This is the plug end of a roughness probe, pushed by hand into a tester. Datum: the shoulder where the body ends; z towards the plug's tip, in mm.

- Socket: takes 7 across, 11.5 long; catch groove 6.4 across from z = 4.3 to 7.7; keyway 1.6 wide on top, free from z = 7 outward.
- Inside: an insulator 4.9 across at z = 4 to 7, its rib 1.55 wide from z = 5.2, up to 3.1 off the axis. Solder posts reach back to z = 2 within a 3.3 circle.
- Four thin leads pass on into the frame.
- Frame: end face at z = -3.5, with a hole 6 across and 6 deep; an M1.6 screw enters from the top at z = -6.
- The body's sleeve has an M8 × 0.5 internal thread over its last 2.5, ending at z = 0.
- 10 N in and out; 1,000 a year.

Nearly everything here is round on one axis, so it is turned from free-cutting brass and nickel-plated against wear. Only the keyway and the screw hole need the mill.

Behind the shoulder, a collar 8 mm across and 3.5 mm long carries the sleeve's thread. A spigot 5.95 mm across and 5 mm long is bonded in the frame. Plugging presses the collar on the frame's face over 14.7 mm², only 0.7 MPa. On withdrawal, 87 mm² of bond holds, with the radial screw as backing; the screw also sets the key upright.

The bore steps down inward. At 5 mm it takes the insulator and leaves 0.7 mm of wall under the catch groove. At 4.4 mm it forms the insulator's ledge and clears the solder posts. At 2.4 mm it passes the leads and leaves 1.8 mm of brass for the screw's thread. The rear mouth is flared for the wires.

The part in CadQuery (millimetres):

```python
"""Plug shell. Plug shell; its origin is at the body's shoulder."""

import cadquery as cq

LENGTH, NOSE_L, BODY_L = 80.5, 23, 46
PLUG_D = 7
BOND = 0.05
M16 = 1.6
SHOULDER_X = NOSE_L + BODY_L
COLLAR_D = 8
COLLAR_L = 3.5
FRAME_CHAMFER = 0.2
COLLAR_CHAMFER = 0.3
SOCKET_D = 6
PLUG_SCREW_X = 63
PLUG_L = LENGTH - SHOULDER_X
GROOVE_AT, GROOVE_W, GROOVE_D, PLUG_CHAMFER = 4.3, 3.4, 6.4, 0.5
SPIGOT_L, SPIGOT_BORE, SPIGOT_FLARE, SHELL_BORE, SHELL_DEPTH = 5, 2.4, 4.4, 4.4, 13.5
INSERT_D = 5
INSERT_AT = 4
KEYWAY_W = 1.6
KEYWAY_AT = 5.2

collar = (
    cq.Workplane("XY")
    .circle(COLLAR_D / 2)
    .extrude(-COLLAR_L)
    .edges("%CIRCLE")
    .chamfer(COLLAR_CHAMFER)
)
plug = (
    cq.Workplane("XY")
    .circle(PLUG_D / 2)
    .extrude(PLUG_L)
    .faces(">Z")
    .edges()
    .chamfer(PLUG_CHAMFER)
)
spigot = (
    cq.Workplane("XY")
    .circle((SOCKET_D - BOND) / 2)
    .extrude(-COLLAR_L - SPIGOT_L)
    .faces("<Z")
    .edges()
    .chamfer(FRAME_CHAMFER)
)
groove = (
    cq.Workplane("XY", origin=(0, 0, GROOVE_AT))
    .circle(PLUG_D)
    .circle(GROOVE_D / 2)
    .extrude(GROOVE_W)
)

shell = (
    collar.union(plug)
    .union(spigot)
    .cut(groove)
    .faces(">Z")
    .workplane()
    .cboreHole(SPIGOT_BORE, SHELL_BORE, SHELL_DEPTH)
    .faces(">Z")
    .workplane()
    .hole(INSERT_D, PLUG_L - INSERT_AT)
    .faces("<Z")
    .edges(cq.selectors.RadiusNthSelector(0))
    .chamfer((SPIGOT_FLARE - SPIGOT_BORE) / 2)
)

keyway = (
    cq.Workplane("XZ")
    .center(0, PLUG_L)
    .slot2D(2 * (PLUG_L - KEYWAY_AT) + KEYWAY_W, KEYWAY_W, 90)
    .extrude(-PLUG_D)
)
screw_hole = (
    cq.Workplane("XZ")
    .center(0, PLUG_SCREW_X - SHOULDER_X)
    .circle(M16 / 2)
    .extrude(-PLUG_D)
)

result = shell.cut(keyway).cut(screw_hole)
```
